- Middle shaft of a two-stage belt drive that turns a robot's tool. Upright; datum is the lower bearing's underside.
- Two 608 bearings, 8 x 22 x 7, with a 5.5 mm spacer between their inner rings. They are pressed on from above, one at a time.
- Above them, from 19.5 to 31.8 mm: a 40-tooth pulley, 8 mm bore, with an M3 set screw.
- From 31.8 to 47.5 mm: a 16-tooth pulley of 3 mm pitch, 14.5 mm over its teeth, bonded and held by an M3 set screw. Its bore is open.
- Upper belt: 180 N sideways at 39.7 mm. Lower belt: 80 N at 25.4 mm.
- Torque 1.2 N m at the peak; 1,125 rpm.
- The arm's casting lies 2.5 mm below the datum.
- 600 a year, dry.

Both belts pull on the overhang, so the shaft bends most where it leaves the upper bearing: (180 x 20.2 + 80 x 5.9) / 50 = 82 MPa in an 8 mm section. With its torque, the 6 mm end sees about as much. Stainless 303 stands that, turns well and needs no coating on its fits.

An 11 mm head, 2 mm thick, carries the lower bearing. It rests on the press's anvil while the bearings go on, and clears the casting by 0.5 mm. The bearing seat is ground to k5, with a relief at the head for the wheel. Above it the shaft is 0.02 mm under 8, so bearings and pulley slide over that part freely.

The top steps down to 6 mm: an 8 mm bore would leave the small pulley only about 2 mm under its teeth. The step is 0.3 mm below the large pulley's top, so the pulleys meet face to face. A flat 0.5 mm deep takes each set screw.

The model, in CadQuery:

```python
"""Countershaft. Origin on its head, under the lower bearing."""

import cadquery as cq

EDGE_BREAK = 0.3
BOND = 0.025
SEAT_OVER = 0.004
SEAT_RELIEF_W, SEAT_RELIEF, END_UNDER = 1.1, 0.1, 0.02  # the grinding wheel's run-out at its shoulder; the pulley's end beyond it is under size, so the bearings slide over it
GT3 = (3, 0.89, 0.38, ((0.32, 1.08), (0.6, 0.9), (0.8, 0.56), (0.84, 0)), 1.75, 0.3)  # 3GT
SECOND_BELT = (GT3, 110, 16, 54, 12)
PULLEY_FLANGE = 1.2
PULLEY_PLAY = 1.3
FLAT = 0.5
B608 = (8, 22, 7, 12.5)
HIGH_BELT_Z = 28.65
HOUSING_Z = 4.5
HOUSING_T = 4
COUNTER_SPACER_H = 5.5
COUNTER_COLLAR = 11
COUNTER_PAIR_H = 2 * B608[2] + COUNTER_SPACER_H


def bearing_seat(d, reach):
    """A shaft's corners (diameter, z) from its shoulder at z = 0 on: the relief, the ground seat of two bearings whose far face is at reach, and the step down to the pulley's end."""
    root, end = d - 2 * SEAT_RELIEF, reach - EDGE_BREAK
    return [
        (root, 0),
        (root, SEAT_RELIEF_W),
        (d + SEAT_OVER, SEAT_RELIEF_W),
        (d + SEAT_OVER, end),
        (d - END_UNDER, end),
    ]


def flat(d, z0, z1):
    return (
        cq.Workplane("XY", origin=(d - FLAT, 0, z0))
        .box(d, d, z1 - z0, centered=(True, True, False))
    )


COUNTER_FOOT = HOUSING_Z + HOUSING_T - COUNTER_PAIR_H
HIGH_PULLEY_Z = HIGH_BELT_Z - (SECOND_BELT[4] + PULLEY_PLAY) / 2 - PULLEY_FLANGE

d, small, step = B608[0], 6 - BOND, HIGH_PULLEY_Z - COUNTER_FOOT - 0.3
top = step + SECOND_BELT[4] + 4

# half a section to revolve: corners (diameter, z), chamfers included
corners = [
    (0, -2),
    (COUNTER_COLLAR - 2 * 0.3, -2),
    (COUNTER_COLLAR, -2 + 0.3),
    (COUNTER_COLLAR, 0),
    *bearing_seat(d, COUNTER_PAIR_H),
    (d - END_UNDER, step - 0.4),
    (d - END_UNDER - 2 * 0.4, step),
    (small, step),
    (small, top - 0.4),
    (small - 2 * 0.4, top),
    (0, top),
]

result = (
    cq.Workplane("XZ")
    .polyline([(diameter / 2, z) for diameter, z in corners])
    .close()
    .revolve(360, (0, 0), (0, 1))
    .cut(flat(d, step - 10, step))
    .cut(flat(small + BOND, top - SECOND_BELT[4], top))
)
```
